This is the link between shoulder and elbow of a palletizing robot, 300 a year. Take the shoulder axis and the robot's middle plane as datum, with heights toward the far side. The shoulder reducer's case has a 268 mm spigot and 20 M10 screws on 292 mm, and seats at 38 mm. The elbow axis lies 1,050 mm along; its reducer has a 224 mm spigot and 16 M8 screws on 240 mm, and seats at 74. A 40 mm rocker pin shares that axis, held from 140 to 180. The upper arm swings past the elbow end up to height 71. An M16 elbow stop sits 168 mm from the elbow axis. Two 40 mm buffers meet the shoulder end, 184 mm forward and 190 behind. A 26 mm cable bundle with plugs runs inside. Shoulder torque peaks at 10.5 kN m, and each swing reverses the side load.

Side loads that reverse with every swing rule out grey iron, so I cast the arm in ductile iron, as a hollow box with walls of nominally 10 mm. At mid-length, 10.5 kN m on roughly 300,000 mm³ gives 35 MPa.

The ends are harder. There the box meets round flanges, 30 mm thick under the M10 heads and 26 under the M8. Gussets of 60 mm radius run both walls onto the head's rim and the rear wall onto the foot's. An estimated 134 MPa remains at the head, against 140 to 160 for the iron, and is still to be tested.

The near face steps back from 45 to 78 mm toward the elbow, so that this wall clears the upper arm by 7 mm. Some of the openings that carry the core also let the cables in and out. A boss on the far side holds the rocker pin, and lug and hood meet the buffers.

CAD program (build123d, mm):

```python
"""Lower arm."""

import functools
import math
from collections import namedtuple
from build123d import *

LOWER_LEN = 1050
DRAFT, STOCK, LEAD_IN = 1.5, 3, 0.8  # castings: degrees, machining stock; chamfer of bores and spigots
Thread = namedtuple("Thread", "pitch clear sink head key")  # clearance hole, counterbore, head diameter, hexagon key
M = {3: Thread(0.5, 3.4, 6.5, 5.5, 2.5), 4: Thread(0.7, 4.5, 8, 7, 3), 5: Thread(0.8, 5.5, 9.5, 8.5, 4), 6: Thread(1, 6.6, 11, 10, 5),
     8: Thread(1.25, 9, 14.5, 13, 6), 10: Thread(1.5, 11, 17.5, 16, 8), 12: Thread(1.75, 13.5, 20, 18, 10), 16: Thread(2, 17.5, 26, 24, 14)}
GAUGE_D = 10
J2_GAUGE_OUT = 190
J2_GAUGE_TURN = 82
J3_GAUGE_OUT, J3_GAUGE_TURN = 153, 280  # through the hub's pad into the lower arm's, with the arms square
CORNERS = [(1, 1), (-1, 1), (-1, -1), (1, -1)]
Pinion = namedtuple("Pinion", "module teeth shank start neck_at neck face end seal seal_at way bore")
BIG_PINION = Pinion(2, 17, 45, 7, 86, 28, 103, 121, 62, 14, 54, 58)
Reducer = namedtuple("Reducer", "pinion teeth cranks pins gear_at carrier body flange length back face circle screw screws bolt_circle bolt bolt_turns bolt_len bolt_in dowel dowel_out")
J2_RV = Reducer(BIG_PINION, 49, 3, 54, 4, 236, 268, 312, 102, 66, 94, 292, 10, 20, 210, 12, (-23, -11.5, 0, 11.5, 23), 100, 18, 10, 78)
J3_RV = Reducer(BIG_PINION, 40, 3, 54, 34, 204, 224, 256, 118, 86, 110, 240, 8, 16, 176, 10, (-24, -12, 0, 12, 24), 130, 26, 10, 69)
J2_MOTOR_Z = -155
J3_MOTOR_Z = -105
J2_SEAT = J2_MOTOR_Z + BIG_PINION.face - J2_RV.gear_at
J3_SEAT = J3_MOTOR_Z + BIG_PINION.face - J3_RV.gear_at
PLUG_D = 8
PLUG_LEN = 8
FOOT_PORT = (0, 70)
HEAD_PORT = (LOWER_LEN, 84)
TOOLING_D = 5.5  # holes by which a casting is screwed to the mill's table
LUG_Z, LUG_T, EYE_GAP, EYE_T, EYE_R = 83, 40, 3, 54, 42
LINK_Z = LUG_Z + LUG_T + EYE_GAP
ROCKER_Z = LINK_Z + EYE_T + EYE_GAP
PIN_D = 40
CAP_D = 82
CAP_CIRCLE = 68
LOWER_ROWS = [(-45, -197, -168, 72, 122, 96, 198), (80, -200, -134, 78, 110, 56, 198), (200, -205, -139, 88, 72, 2, 196),
              (320, -206, -149, 110, 40, -29, 192), (440, -184, -139, 112, 42, -29, 187), (560, -159, -118, 102, 56, -15, 182),
              (680, -143, -100, 100, 74, 6, 179), (800, -128, -88, 100, 92, 26, 177), (920, -114, -76, 100, 102, 44, 176), (1040, -106, -70, 100, 106, 52, 176)]
LOWER_NEAR, LOWER_STEP, LOWER_PARTING, LOWER_WALL, LOWER_REAR_EDGE = 45, 78, 135, 10, 82
CREASE = [(560, -152), (694, -83), (795, -6), (870, 80), (905, 150)]  # the near face steps back beyond this line
FOOT_R, FOOT_FACE, FOOT_FLOOR, FOOT_WELL = 168, J2_SEAT + J2_RV.face, 70, 157
HEAD_R, HEAD_FACE, HEAD_FLOOR, HEAD_WELL = 138, J3_SEAT + J3_RV.face, 102, 129
HEAD_BOSS_R, HEAD_POCKET_R, SPOT = 66, 53, 2
HEAD_RIM, FOOT_RIM = HEAD_FLOOR + 4, FOOT_FLOOR + 4
GUSSET_END, GUSSET_R, HEAD_GUSSET_H, FOOT_GUSSET_H, FOOT_GUSSET_TURN = -14, 60, 42, 58, 157  # gussets run both walls down onto the head's rim, and the rear wall onto the foot's
SIDE_WINDOW, FRONT_WINDOW = (535, -60, 100, 68), (112, 74, 34)  # middle and size; along and size
HARNESS_PORT, HOOD_BAY = (62, 50), (-157, 60, 64, 85)  # the plugs pass both; the bay lies open to the foot's well: middle, size, end
HOOD_CLIP_AT = (-22, -166)
HOOD_CLIP_Z = LOWER_PARTING - HOOD_BAY[2] / 2
HEAD_CLIP_AT, HEAD_CLIP_Z = (LOWER_LEN + 48, -62), HEAD_FLOOR + 2  # the clip stays under the upper link's way
FOOT_PAD, FOOT_PAD_FACE = (138, -128, 44, 52), LOWER_NEAR - 4  # at the foot's front: middle and size
AXIS_MARKS = [(258, -72, LOWER_NEAR), (872, 10, LOWER_STEP)]
J2_LUG_FACE, J2_STOP_LUG = 6, [(4, 150, 4), (72, 140, 4), (46, 206, 6), (4, 208, 4)]
J3_STOP_OUT, J3_STOP_TURN, J3_STOP_FACE = 168, 60, 100


def polar(diameter, turns):
    return [(diameter / 2 * math.cos(math.radians(a)), diameter / 2 * math.sin(math.radians(a))) for a in turns]


def ring(diameter, count, start=0):
    return polar(diameter, [start + 360 * k / count for k in range(count)])


J3_STOP = Pos(LOWER_LEN, 0) * Rot(0, 0, J3_STOP_TURN) * Pos(J3_STOP_OUT, 0)
FOOT_GAUGE = polar(2 * J2_GAUGE_OUT, [J2_GAUGE_TURN])
HEAD_GAUGE = [(LOWER_LEN + x, y) for x, y in polar(2 * J3_GAUGE_OUT, [J3_GAUGE_TURN - 90])]
CUT = Mode.SUBTRACT


def disc(d, z0, z1, mode=Mode.ADD):
    """A round boss or bore about Z, at each of the present locations."""
    with Locations((0, 0, (z0 + z1) / 2)):
        Cylinder(d / 2, abs(z1 - z0), mode=mode)


def block(x0, x1, y0, y1, z0, z1, mode=Mode.ADD):
    with Locations(((x0 + x1) / 2, (y0 + y1) / 2, (z0 + z1) / 2)):
        Box(abs(x1 - x0), abs(y1 - y0), abs(z1 - z0), mode=mode)


def turned(*profile):
    """A body of revolution about Z through (diameter, z) points."""
    return Solid.revolve(Face(Wire.make_polygon([(d / 2, 0, z) for d, z in profile])), 360, Axis.Z)


def seat(d, mouth, floor):
    """Cuts a bore with a lead-in at its mouth."""
    way = math.copysign(LEAD_IN, floor - mouth)
    add(turned((0, mouth), (d + 2 * LEAD_IN, mouth), (d, mouth + way), (d, floor), (0, floor)), mode=CUT)


def drill_depth(size, depth):
    return depth + 2 * M[size].pitch


def tapped(size, spots, mouth, depth):
    """Cuts blind threads from the face at mouth; the depth has the sign of their way."""
    way, core = math.copysign(1, depth), size - M[size].pitch
    floor = mouth + way * drill_depth(size, abs(depth))
    with Locations(*spots):
        add(turned((0, mouth), (size, mouth), (size, mouth + depth), (core, mouth + depth), (core, floor), (0, floor + way * 0.18 * core)), mode=CUT)


def holes(d, spots, z0, z1):
    with Locations(*spots):
        disc(d, z0, z1, CUT)


def belt(*circles):
    """The face inside a band round circles (x, y, r), taken anticlockwise; a negative radius is a hollow."""
    runs = []
    for (x0, y0, r0), (x1, y1, r1) in zip(circles, circles[1:] + circles[:1]):
        a = math.atan2(y1 - y0, x1 - x0) - math.acos((r0 - r1) / math.hypot(x1 - x0, y1 - y0))
        runs.append((Vector(x0 + r0 * math.cos(a), y0 + r0 * math.sin(a)), Vector(x1 + r1 * math.cos(a), y1 + r1 * math.sin(a))))
    edges = []
    for (a, b), (c, _) in zip(runs, runs[1:] + runs[:1]):
        edges += [Edge.make_line(a, b), Edge.make_tangent_arc(b, (b - a).normalized(), c)]
    return Face(Wire(edges))


def oblong(x, y, length, width, r):
    return [(x + sx * (length / 2 - r), y + sy * (width / 2 - r), r) for sx, sy in CORNERS]


def drafted(face, root, end, edge=0, draft=DRAFT):
    """A boss or pocket that narrows from its root to its end, where its edge is rounded."""
    start = Pos(0, 0, root) * face if end > root else Pos(0, 0, root) * -face
    body = Solid.extrude_taper(start, (0, 0, end - root), draft)
    return body.fillet(edge, body.edges().group_by(Axis.Z)[-1 if end > root else 0]) if edge else body


def circle(r, x=0, y=0):
    return Pos(x, y) * Face(Wire.make_circle(r))


def blend(casting, radius):
    """Rounds the root of the boss that was added last."""
    roots = casting.edges(Select.NEW)
    fillet([edge for edge in casting.part.edges() if edge in roots and edge.is_interior], radius)


def facets(x, corners):
    """A section across X through (y, z, r) corners, each rounded by its r."""
    points, edges = [Vector(x, y, z) for y, z, _ in corners], []
    ends = []
    for k, (_, _, r) in enumerate(corners):
        into, out = (points[k] - points[k - 1]).normalized(), (points[(k + 1) % len(points)] - points[k]).normalized()
        back = r * math.tan(math.radians(into.get_angle(out)) / 2)
        ends.append((points[k] - into * back, into, points[k] + out * back, r))
    for (a, way, b, r), following in zip(ends, ends[1:] + ends[:1]):
        edges += ([Edge.make_tangent_arc(a, way, b)] if r else []) + [Edge.make_line(b, following[0])]
    return Wire(edges)


def case_screws(rv):
    return ring(rv.circle, rv.screws, 180 / rv.screws)


CAP_SCREWS = ring(CAP_CIRCLE, 6, 30)
CAP_THREAD, CLIP_THREAD = 12, 14


def grease_ports(spots, face, end):
    holes(PLUG_D, spots, face, face + math.copysign(PLUG_LEN + 2, end - face))
    holes(PLUG_D - 1, spots, face, end)


def lug_seat(plate_face=2 * EYE_R + 8):
    """Cuts a lug for a pivot pin; the pin's plate lies on z = 0."""
    disc(plate_face, -STOCK - 1, 0, CUT)
    seat(PIN_D, 0, LUG_T + 1)
    tapped(5, CAP_SCREWS, 0, CAP_THREAD)


def lower_section(row, wall=0):
    x, front, front_edge, front_z, rear, rear_edge, far = row
    lean, bevel, r, near = math.tan(math.radians(DRAFT + 0.5)), 22, 7, LOWER_NEAR + wall
    front, rear, far = front + wall, rear - wall, far - wall
    at = lambda y, z, way, radius: (y + way * lean * abs(z - LOWER_PARTING), z, radius)
    return facets(x, [(front_edge + wall / 2, near, r), (rear_edge - wall / 2, near, r), at(rear, LOWER_REAR_EDGE + wall / 2, -1, r), (rear, LOWER_PARTING, 0),
                      at(rear, far - bevel + wall / 2, -1, r), (rear - bevel, far, r), (front + bevel, far, r), at(front, far - bevel + wall / 2, 1, r),
                      (front, LOWER_PARTING, 0), at(front, front_z + wall / 2, 1, r)])


def lower_step(grow=0):
    """What is left off the near side beyond the crease."""
    def outline(z, back):
        line = Edge.make_spline([Vector(x - 0.7 * back, y + 0.7 * back, z) for x, y in CREASE])
        corners = [line @ 1, Vector(LOWER_LEN + 200, 260, z), Vector(LOWER_LEN + 200, -260, z), Vector(CREASE[0][0], -260, z), line @ 0]
        return Wire([line, *(Edge.make_line(a, b) for a, b in zip(corners, corners[1:]))])
    return Solid.make_loft([outline(LOWER_STEP + grow, 0.5 * grow), outline(LOWER_NEAR - 8 + grow, 44 + 0.5 * grow)], True)


def rim_gussets(radius, rim, height):
    """A rim, raised toward -X by a hollow ramp on each side; the well leaves a wall of it."""
    raised = drafted(circle(radius), rim, rim + height).split(Plane.YZ.offset(GUSSET_END), Keep.BOTTOM)
    return raised - Solid.extrude(Plane.XZ.offset(radius) * circle(GUSSET_R, GUSSET_END, rim + GUSSET_R - 0.5), (0, 2 * radius, 0))


@functools.cache
def lower_skin():
    with BuildPart() as skin:
        add(Solid.make_loft([lower_section(row) for row in LOWER_ROWS]))
        add(lower_step(), mode=CUT)
        foot = drafted(circle(FOOT_R), FOOT_RIM, FOOT_FACE - STOCK)
        add(foot.chamfer(STOCK + LEAD_IN, None, foot.edges().group_by(Axis.Z)[0]))  # facing leaves this edge broken, where no tool passes the marked lug
        blend(skin, 3)
        add(drafted(circle(HEAD_R, LOWER_LEN), HEAD_RIM, HEAD_FACE - STOCK))
        add(Pos(LOWER_LEN, 0) * rim_gussets(HEAD_R, HEAD_RIM, HEAD_GUSSET_H))
        add(Rot(0, 0, FOOT_GUSSET_TURN) * rim_gussets(FOOT_R, FOOT_RIM, FOOT_GUSSET_H).split(Plane.XZ, Keep.TOP))
        add(drafted(belt(*J2_STOP_LUG), LOWER_REAR_EDGE + 10, FOOT_FACE, 1.5, 0.5))
        add(drafted(circle(FOOT_WELL + 4), 206, FOOT_FLOOR), mode=CUT)
        add(drafted(belt((*HOOD_CLIP_AT, 12), (HOOD_CLIP_AT[0], 10 - FOOT_WELL, 12)), 206, LOWER_PARTING), mode=CUT)  # the driver's way to the clip
        add(drafted(circle(HEAD_WELL + 2, LOWER_LEN), 184, HEAD_FLOOR), mode=CUT)
        add(drafted(circle(HEAD_BOSS_R, LOWER_LEN), HEAD_FLOOR - 1, ROCKER_Z - EYE_GAP, 5))
        add(drafted(circle(11, *HEAD_CLIP_AT), HEAD_FLOOR - 1, HEAD_CLIP_Z))
        add(drafted(circle(HEAD_POCKET_R + 2, LOWER_LEN), HEAD_FACE - STOCK - 1, ROCKER_Z - EYE_GAP - LUG_T - STOCK), mode=CUT)
        add(drafted(circle(J2_RV.body / 2 - 14), FOOT_FACE - STOCK - 1, FOOT_FACE + 16, 4), mode=CUT)
        add(drafted(circle(J3_RV.body / 2 - 12, LOWER_LEN), HEAD_FACE - STOCK - 1, HEAD_FACE + 15, 4), mode=CUT)
        add(drafted(circle(11, *HEAD_CLIP_AT), HEAD_FACE + 16, HEAD_FACE + 10))
        add(drafted(belt((178, -40, 6), (208, -34, 6), (200, 30, 6), (168, 104, 6), (140, 96, 6), (172, 28, -6)), LOWER_REAR_EDGE + 10, J2_LUG_FACE, 4))  # lug that carries the zero mark
        add(drafted(belt(*oblong(*FOOT_PAD, 8)), LOWER_REAR_EDGE, FOOT_PAD_FACE, 3))
        add(drafted(belt((878, -112, 5), (925, -96, 5), (925, -14, 5), (884, -18, 5)), LOWER_STEP + 14, HEAD_FACE - 1, 2))  # pad for the zero gauge
        add(J3_STOP * drafted(belt((-38, -32, 4), (0, 0, 22), (-38, 32, 4)), HEAD_FLOOR, HEAD_FACE - STOCK + 1))
        for x, y, z in AXIS_MARKS:
            add(drafted(belt((x, y - 28, 19), (x, y + 28, 19)), z + 2, z - 2.5, draft=20))
    return skin.part


@functools.cache
def lower_room():
    with BuildPart() as room:
        add(Solid.make_loft([lower_section(row, LOWER_WALL) for row in LOWER_ROWS]))
        add(lower_step(LOWER_WALL), mode=CUT)
        disc(2 * (FOOT_WELL + LOWER_WALL + 3), 0, 220, CUT)
        block(-100, 30, -300, 300, 0, 220, CUT)
        with Locations((LOWER_LEN, 0)):
            disc(2 * (HEAD_WELL + LOWER_WALL + 2), 0, 220, CUT)
        add(lower_ports())
    return room.part


def lower_ports(out=0):
    """The windows that carry the core, drawn out by its prints."""
    x, y, long, wide = SIDE_WINDOW
    along = lambda face, x0, x1: Solid.extrude(Plane.YZ.offset(x0) * face, (x1 - x0, 0, 0))
    port = belt(*oblong(-20, LOWER_PARTING, *HARNESS_PORT, 16))
    return [drafted(belt(*oblong(x, y, long, wide, 18)), LOWER_NEAR + 2 * LOWER_WALL, LOWER_NEAR - 1 - out),
            Solid.extrude(Plane.XZ.offset(180) * belt(*oblong(FRONT_WINDOW[0], LOWER_PARTING - 16, *FRONT_WINDOW[1:], 8)), (0, -26 - out, 0)),
            along(port, FOOT_WELL - 12 - out, FOOT_WELL + 30), along(port, LOWER_LEN - HEAD_WELL - 30, LOWER_LEN - HEAD_WELL + 14 + out),
            along(belt(*oblong(HOOD_BAY[0], LOWER_PARTING, *HOOD_BAY[1:3], 6)), LOWER_ROWS[0][0] - 1 - out, HOOD_BAY[3])]


with BuildPart() as arm:
    add(lower_skin())
    add(lower_room(), mode=CUT)
    disc(2 * FOOT_R + 2, 0, FOOT_FACE, CUT)
    seat(J2_RV.body, FOOT_FACE, FOOT_FACE + 9)
    holes(M[J2_RV.screw].clear, case_screws(J2_RV), FOOT_FACE, FOOT_FLOOR)
    holes(M[J2_RV.screw].sink, case_screws(J2_RV), FOOT_FLOOR - SPOT, FOOT_FLOOR + 1)
    with Locations((LOWER_LEN, 0)):
        disc(2 * HEAD_R + 2, HEAD_FACE - STOCK - 1, HEAD_FACE, CUT)
        seat(J3_RV.body, HEAD_FACE, HEAD_FACE + 9)
        holes(M[J3_RV.screw].clear, case_screws(J3_RV), HEAD_FACE, HEAD_FLOOR)
        holes(M[J3_RV.screw].sink, case_screws(J3_RV), HEAD_FLOOR - SPOT, HEAD_FLOOR + 1)
        with Locations((0, 0, ROCKER_Z - EYE_GAP - LUG_T)):
            lug_seat(CAP_D + 4)
    grease_ports([FOOT_PORT], FOOT_FLOOR, FOOT_FACE)
    grease_ports([HEAD_PORT], HEAD_FLOOR, HEAD_FACE)
    holes(TOOLING_D, [SIDE_WINDOW[:2]], LOWER_PARTING, 2 * LOWER_PARTING)
    with Locations(J3_STOP):
        disc(J3_STOP_FACE, HEAD_FACE - STOCK - 1, HEAD_FACE, CUT)
        disc(16, HEAD_FACE, HEAD_FLOOR, CUT)
    for spot, face in ((HEAD_CLIP_AT, HEAD_CLIP_Z), (HOOD_CLIP_AT, HOOD_CLIP_Z)):
        tapped(6, [spot], face, -CLIP_THREAD)
    holes(GAUGE_D, FOOT_GAUGE, FOOT_FACE, LOWER_REAR_EDGE + 10)
    holes(GAUGE_D, HEAD_GAUGE, HEAD_FACE - 1, LOWER_STEP + LOWER_WALL + 2)

result = arm.part
```
